Over a robot's forearm sits a sheet-steel channel that holds its cover and the end of its cable conduit. We need the side piece that carries this channel from the motor deck, one on each side, 200 a year.

Measure x from the elbow axis toward the tool, and height from the forearm plate's underside. The deck's side face has M4 threads at x = 80 and 121, height 55. The channel's side lies in the same plane, from x = 0 to 120 and height 144 to 174. Two M4 screws for a cable anchor pass through it at x = 9 and 22, height 153.

The elbow motor, 60 mm square, stands on the elbow axis up to height 88; keep its leads accessible. Clamping screws with heads at height 68 sit just inside, near x = 88 and 112, and must take a hex key after assembly.

In fast moves the roughly 1 kg on top pulls sideways with 50 N, shared by both sides.

Deck and channel present their sides in one plane, so a flat piece joins them: 2 mm DC01, laser-cut, spot-welded to the channel and then zinc plated with it.

The foot spans x = 72 to 128 around the two deck screws. The top runs from x = 0 to 120 and overlaps the channel's side by 26 mm, which gives room for the welds. Between them the rear edge slopes, so the leg passes in front of and above the elbow motor and leaves its side open.

A window of 22 x 26 mm, from height 68 to 94, lets a hex key reach the clamping screws.

The sheet is weakest at the deck screws, where 52 mm of width remains beside the holes. If the leg stood alone, 25 N at 119 mm would bend it to 2,975 / (52 x 2² / 6), about 86 MPa, which mild sheet steel bears. Two more 4.5 mm holes pass the anchor's screws.

The model, in build123d:

```python
"""Bracket leg."""

import math
from functools import cache
from build123d import *

FORE_L = 200
FORE_T = 13
PITCH = 3
NUT_TEETH = 45
IDLER_TEETH = 16
ROLL_BELT = 98
DECK_POST = 38
DECK_T = 8
DECK_Z = FORE_T + DECK_POST
BRACKET_T, BRACKET_TOP, BRACKET_LAP, BRACKET_X, BRACKET_HOLES_X = 2, 174, 30, (-32, 120), (80, 121)
FORE_ANCHOR_Z = 153
FORE_ANCHOR_X = (9, 22)
UP = (Align.CENTER, Align.CENTER, Align.MIN)
CUT = Mode.SUBTRACT
CENTRE = [(0, 0)]
CLEAR = {2.5: 2.9, 3: 3.4, 4: 4.5, 5: 5.5, 6: 6.6, 8: 9}


def boss(d, z0, z1, points=CENTRE, plane=Plane.XY, mode=Mode.ADD):
    with Locations(*[plane.location * Pos(x, y, min(z0, z1)) for x, y in points]):
        Cylinder(d / 2, abs(z1 - z0), align=UP, mode=mode)


def hole(d, z0, z1, points=CENTRE, plane=Plane.XY):
    boss(d, z0, z1, points, plane, CUT)


def rounded_box(w, d, r, z0, z1, points=CENTRE, mode=Mode.ADD):
    with BuildSketch(Plane.XY.offset(z0)) as sketch:
        with Locations(*points):
            RectangleRounded(w, d, r)
    extrude(sketch.sketch, amount=z1 - z0, mode=mode)


def pitch_radius(teeth):
    return teeth * PITCH / (2 * math.pi)


def belt_centres(belt, first, second):
    """Distance between two pulleys that a belt of so many teeth fits."""
    r1, r2, span = pitch_radius(first), pitch_radius(second), belt * PITCH / 3
    for _ in range(20):
        lean = math.asin((r2 - r1) / span)
        span = (belt * PITCH - math.pi * (r1 + r2) - 2 * lean * (r2 - r1)) / (2 * math.cos(lean))
    return span


IDLER_X = FORE_L - belt_centres(ROLL_BELT, IDLER_TEETH, NUT_TEETH)
FORE_ANCHOR_SCREWS = [(x, FORE_ANCHOR_Z) for x in FORE_ANCHOR_X]


@cache
def make_bracket_leg():
    """Lies flat: x is along the forearm and y its height"""
    low, high, front = DECK_Z - 3, BRACKET_TOP - 2 * BRACKET_T, BRACKET_X[1]
    with BuildPart() as plate:
        with BuildSketch() as side:
            Polygon((BRACKET_HOLES_X[0] - 8, low), (front + 8, low), (front + 8, low + 20), (front, low + 40), (front, high), (0, high), (0, BRACKET_TOP - BRACKET_LAP), align=None)
            fillet(side.vertices(), 2)
        extrude(amount=BRACKET_T)
        hole(CLEAR[4], 0, BRACKET_T, [(x, DECK_Z + DECK_T / 2) for x in BRACKET_HOLES_X] + FORE_ANCHOR_SCREWS)
        rounded_box(22, 26, 4, 0, BRACKET_T, [(IDLER_X, DECK_Z + DECK_T + 22)], CUT)  # lets a key at the idler's screws
    return plate.part


result = make_bracket_leg()
```
